- The outboard face of a small aircraft's port tail fin.
- Datum: x up the fin from the boom's axis; y aft from the leading edge at the fin's top, x = 416.
- Top: butts on a corner piece with a symmetrical section, 375 mm chord, 8.5 % thick, and is bonded to it. The corner piece holds one end of the stabiliser, and slides on the fin's spar.
- Foot: meets a rounded boom up to 57 mm wide, whose top lies 27 mm above its axis. The fin leans 16° inboard.
- Inside: a 14 mm spar at y = 60, which doesn't touch the skin, and three ribs, which are bonded to the skin. They stand square to the rudder's hinge and meet it at about x = 80, 160 and 300; their front ends lie nearly 40 mm higher. A channel 6 mm deep is bonded inside the rear edge, from x = 41 to the top.
- Front: meets the inboard skin in the fin's middle plane, over a bonded strip.
- Rear: a rudder hinge runs from y = 200 at x = 0 to y = 262 at the top; its nose has a radius of 10.3 mm.
- Air load on the fin: about 40 N; on the stabiliser, which is 1.02 m long, has 2.5 times its area and rests on two fins: about 100 N. Sun and 0 to 35 °C air.
- 40 a year.

This is a large, thin, gently curved face that carries air load between its ribs, and a quarter of the stabiliser's load from the corner piece down to them: about 25 N, or 0.12 MPa in the wall. The stabiliser's bending adds more, as the corner is stiff: up to 100 N × 1.02 m / 12 = 8.5 N m. The two skins lie 26 mm apart on average and take it as a pull in one and a push in the other, about 330 N each, or 1.6 MPa. ASA is strong enough for that, but so thin a wall may buckle between the ribs. This is still to be tested: load a finished tail with 100 N, up and down, before it flies. If the skin ripples, it needs stringers bonded inside, through notches in the ribs. Vacuum-formed ASA suits it: it stands sunlight, and 40 a year justify no more than a one-sided mould. The skin ends in the fin's middle plane, so it lifts straight off.

The wall is 0.8 mm. The leading edge sweeps back 12° and the trailing edge line 8.5°, so the chord grows from 375 mm at the top to about 400 mm lower down. Below x = 80 it flares forward, by about 23 mm more where it meets the boom, and gets thicker, which fairs the fin into the boom.

The foot is trimmed to a curve that follows the boom's rounded top, as the lean would make a straight edge foul it. The rear edge stops 8 mm ahead of the hinge, where the rudder's nose turns.

The model, in CadQuery:

```python
"""Port outer fin skin. Side 1 is the outer skin; hand 1 is the starboard fin.

X runs up the fin from the boom's axis. Y runs aft, and is 1645 at the leading edge of the fin's top, where the brief has y = 0.
The port fin's outboard face looks toward -Z.
"""

import math
import cadquery as cq

SKIN = 0.8
PARTING = 0.08  # half of the bond line, where two skins meet edge to edge
DRAFT = 1.5  # of the pod and boom halves, at their centre seam
BOOM_X, BOOM_HALF, BOOM_BOTTOM, BOOM_TOP = 640, 28.5, 452, 545
BOOM_PLAIN = (BOOM_HALF, BOOM_BOTTOM, BOOM_TOP, 510, 2.4, 4.5)
TAIL_BOOM_ROWS = [(1100, *BOOM_PLAIN), (1460, *BOOM_PLAIN), (1660, BOOM_HALF, 463, BOOM_TOP, 512, 2.4, 3.6), (1780, 27, 474, BOOM_TOP, 514, 2.4, 3),
                  (1870, 22, 487, 541, 517, 2.3, 2.5), (1970, 15, 500, 538, 519, 2.2, 2.2)]
TAIL_FOIL = (0.085, 0)
STAB_Z, STAB_LE, STAB_CHORD = 930, 1645, 375
FIN_X, FIN_Z, FIN_LEAN, CORNER_R = 643, 518, 16, 17
FIN_LE_SWEEP, FIN_TE_SWEEP = 12, 8.5
FLARE_TOP, FLARE_AHEAD, FLARE_SWELL = 80, 85, 0.3  # the root's fillet: where it ends, and what it adds to chord and thickness at the boom's axis


def sin(degrees):
    return math.sin(math.radians(degrees))


def cos(degrees):
    return math.cos(math.radians(degrees))


def tan(degrees):
    return math.tan(math.radians(degrees))


CORNER_TURN = 90 - FIN_LEAN
CORNER_LEG = CORNER_R * tan(CORNER_TURN / 2)
FIN_TOP = (STAB_Z - FIN_Z) / cos(FIN_LEAN) - CORNER_LEG
FIN = cq.Plane((-FIN_X, 0, FIN_Z), xDir=(sin(FIN_LEAN), 0, cos(FIN_LEAN)), normal=(-cos(FIN_LEAN), 0, sin(FIN_LEAN)))  # starboard


def blend(rows, y):
    """The row at y, on curves that pass through the given rows and never overshoot them."""
    k = min(max(sum(r[0] <= y for r in rows) - 1, 0), len(rows) - 2)
    rate = lambda j, i: (rows[j + 1][i] - rows[j][i]) / (rows[j + 1][0] - rows[j][0])

    def slope(j, i):
        p, q = rate(max(j - 1, 0), i), rate(min(j, len(rows) - 2), i)
        return 2 * p * q / (p + q) if p * q > 0 else 0

    h = rows[k + 1][0] - rows[k][0]
    t = (y - rows[k][0]) / h
    return [(1 + 2 * t) * (1 - t) ** 2 * rows[k][i] + t * t * (3 - 2 * t) * rows[k + 1][i] + h * t * (1 - t) * ((1 - t) * slope(k, i) - t * slope(k + 1, i))
            for i in range(1, len(rows[0]))]


def rim(y, angle):
    """The point (x, z) of the tail boom's port side, from 0 degrees at its widest line to 90 at its top."""
    half, _, top, mid, power, _ = blend(TAIL_BOOM_ROWS, y)
    c, s = abs(cos(angle)), abs(sin(angle))
    r = (c ** power + s ** power) ** (-1 / power)
    return half * c * r, mid + (top - mid - tan(DRAFT) * half * c * r) * s * r


def rim_at(y, x):
    """The point of that side with the given x."""
    low, high = 90, 0
    for _ in range(30):
        point = rim(y, (low + high) / 2)
        if point[0] < x:
            low = (low + high) / 2
        else:
            high = (low + high) / 2
    return point


def foil_point(chord, foil, side, u, inset=0.0):
    """A point (y from the leading edge, z) on the upper (1) or lower (-1) face of an aerofoil; u runs from 0 at the nose to 1."""
    def outside(u):
        s = 1 - cos(90 * u)
        half = 5 * foil[0] * (0.2969 * math.sqrt(s) - 0.126 * s - 0.3516 * s ** 2 + 0.2843 * s ** 3 - 0.1036 * s ** 4)
        camber = foil[1] * (1 - ((s - 0.4) / (0.4 if s < 0.4 else 0.6)) ** 2)
        return chord * s, chord * (camber + side * half) + side * (PARTING + SKIN * s)

    (y, z), (y0, z0), (y1, z1) = outside(u), outside(max(u - 1e-4, 0)), outside(u + 1e-4)
    if u <= 0 or u >= 1:
        return (inset, z) if u <= 0 else (y, z - side * inset)
    run = math.hypot(y1 - y0, z1 - z0)
    return y + side * inset * (z1 - z0) / run, z - side * inset * (y1 - y0) / run


SHARES = [(k / 22) ** 1.3 for k in range(23)]


def foil_edge(station, side, inset=0.0):
    """One face of the section at a station (x, leading edge, chord, foil)."""
    x, nose, chord, foil = station
    points = [foil_point(chord, foil, side, u, inset) for u in SHARES]
    return cq.Edge.makeSpline([cq.Vector(x, nose + y, z) for y, z in points], parameters=SHARES)


def height(station, side, y):
    """The z of a station's upper or lower face at y."""
    _, nose, chord, foil = station
    return foil_point(chord, foil, side, math.degrees(math.acos(1 - (y - nose) / chord)) / 90)[1] if y > nose else 0


def skin(through, side):
    """The upper or lower skin through these stations."""
    wires = []
    for s in through:
        a, b = foil_edge(s, side), foil_edge(s, side, SKIN)
        wires.append(cq.Wire.assembleEdges([
            a, cq.Edge.makeLine(a.endPoint(), b.endPoint()), b, cq.Edge.makeLine(b.startPoint(), a.startPoint())]))
    return cq.Workplane(obj=cq.Solid.makeLoft(wires))


def fin_station(x):
    flare = max(1 - x / FLARE_TOP, 0) ** 3
    nose, tail = STAB_LE - (FIN_TOP - x) * tan(FIN_LE_SWEEP), STAB_LE + STAB_CHORD - (FIN_TOP - x) * tan(FIN_TE_SWEEP)
    chord = tail - nose + FLARE_AHEAD * flare
    return x, tail - chord, chord, (TAIL_FOIL[0] * (1 + FLARE_SWELL * flare) * (tail - nose) / chord, 0)


FIN_STATIONS = (*range(0, FLARE_TOP + 20, 10), *range(FLARE_TOP + 25, 400, 20), FIN_TOP - 2 * PARTING)
TAIL_FLAP_CHORD = 112
COVE = 8


def rudder_hinge_y(x):
    return STAB_LE + STAB_CHORD - (FIN_TOP - x) * tan(FIN_TE_SWEEP) - TAIL_FLAP_CHORD / cos(FIN_TE_SWEEP)


def fin_root(side):
    """Points (x, y) where a fin's skin meets the top of its boom."""
    def clear(x, y):
        spots = [FIN.toWorldCoords((x, y, side * max(abs(height(fin_station(x), 1, y)) - inset, 0))) for inset in (0, 1.5 * SKIN)]
        return all(p.z > rim_at(y, abs(p.x + BOOM_X))[1] + 0.5 for p in spots)

    points = []
    for y in (1500, 1520, 1535, 1550, 1570, 1600, 1640, 1690, 1740, 1790, 1830, 1870):
        low, high = 1, 40
        for _ in range(10):
            low, high = (low, (low + high) / 2) if clear((low + high) / 2, y) else ((low + high) / 2, high)
        points.append((high, y))
    return points


def cove(x):
    return x, rudder_hinge_y(x) - COVE / cos(FIN_TE_SWEEP)


side = 1

root = fin_root(side)
boom_cutout = (
    cq.Workplane("XY")
    .spline(root)
    .lineTo(-30, 1870)
    .lineTo(-30, 1440)
    .lineTo(root[0][0], 1440)
    .close()
    .extrude(40, both=True)
)
rudder_cutout = (
    cq.Workplane("XY")
    .polyline([cove(-30), cove(FIN_TOP + 15), (FIN_TOP + 15, 2060), (-30, 2060)])
    .close()
    .extrude(40, both=True)
)

shell = skin([fin_station(x) for x in FIN_STATIONS], side).cut(boom_cutout).cut(rudder_cutout)

result = shell.mirror("XY")
```
